Design the centre of a rover's drive wheel. The wheel is built from two plastic discs, 8 mm thick with 46 mm bores, whose inner faces stand 16 mm apart. A toothed plastic ring with a 66.1 mm bore fills the space between them. Four M4 x 14 screws on a 56 mm circle hold each disc.

Measure from the wheel's mid-plane. The axle is 14.98 mm, with a 5 mm wide key, 20 long, standing 2 mm proud and centred 5 mm outboard. Retaining rings on the axle sit 9 mm inboard and 19 mm outboard. A fixed 39 mm gearbox boss reaches in to 11 mm inboard, just where the inner disc needs support.

Loads are 15 N m peak and 1,000 N radial. It works in mud and is taken apart in the field. We need 60 a year.

Everything here is concentric, so it is turned from 6061-T6 bar, then drilled and broached. Aluminium keeps the wheel light, provided the key is long enough: 15 N m is 2,000 N at the shaft, about 76 MPa on the 20 mm key.

A 66 mm flange, 16 mm wide, spaces the discs and centres the toothed ring. Pilots of 45.9 mm on both sides centre the discs, so their screws don't have to. Four M4 threads go right through the flange; each screw reaches 6 mm in, and opposite screws stay 4 mm apart.

The inner pilot has to occupy the same length as the gearbox boss. I hollow it out, 41 mm across and 10 mm deep, which clears the boss by 1 mm all round and leaves a 2.45 mm wall under the disc. The recess floor lies 9 mm from the mid-plane, against the inner retaining ring. The bore is then 28 mm long and ends at the outer ring, 19 mm out.

The part in CadQuery (millimetres):

```python
"""Drive hub."""

import cadquery as cq

LEAD_IN = 0.4
DISC_GAP = 16
HUB_W, HUB_D, HUB_PILOT, HUB_BOLT_R, HUB_BOLTS = 38, 66, 46, 28, 4
HUB_RECESS_D = 41
HUB_RECESS = 10
PILOT_PLAY = 0.1
BORE = 15
KEY = 5
KEY_HUB = 2.3


def keyway(bore, width, depth, length):
    """The cutter of a hub's keyway on +x."""
    return cq.Workplane("XY").box(bore / 2 + depth, width, length, centered=(False, True, True))


def hub_blank():
    """A flange as wide as the gap between the discs, with a pilot for each and four threads right through."""
    flange = cq.Workplane("XY").circle(HUB_D / 2).extrude(DISC_GAP / 2, both=True).edges("%CIRCLE").chamfer(LEAD_IN)
    pilot = (
        cq.Workplane("XY")
        .circle((HUB_PILOT - PILOT_PLAY) / 2)
        .extrude(HUB_W / 2, both=True)
        .edges("%CIRCLE")
        .chamfer(LEAD_IN)
    )
    return (
        flange.union(pilot)
        .faces(">Z")
        .workplane(origin=(0, 0, 0))
        .polarArray(HUB_BOLT_R, 0, 360, HUB_BOLTS)
        .hole(4)
    )


hub = (
    hub_blank()
    .faces(">Z")
    .workplane(origin=(0, 0, 0))
    .hole(BORE)
    .faces("<Z")
    .workplane(origin=(0, 0, 0))
    .hole(HUB_RECESS_D, HUB_RECESS)  # takes the gearbox's seal boss
)
hub = hub.edges("%CIRCLE").filter(lambda e: abs(2 * e.radius() - BORE) < 1e-4).chamfer(LEAD_IN)
hub = hub.cut(keyway(BORE, KEY, KEY_HUB, 2 * HUB_W))

result = hub
```
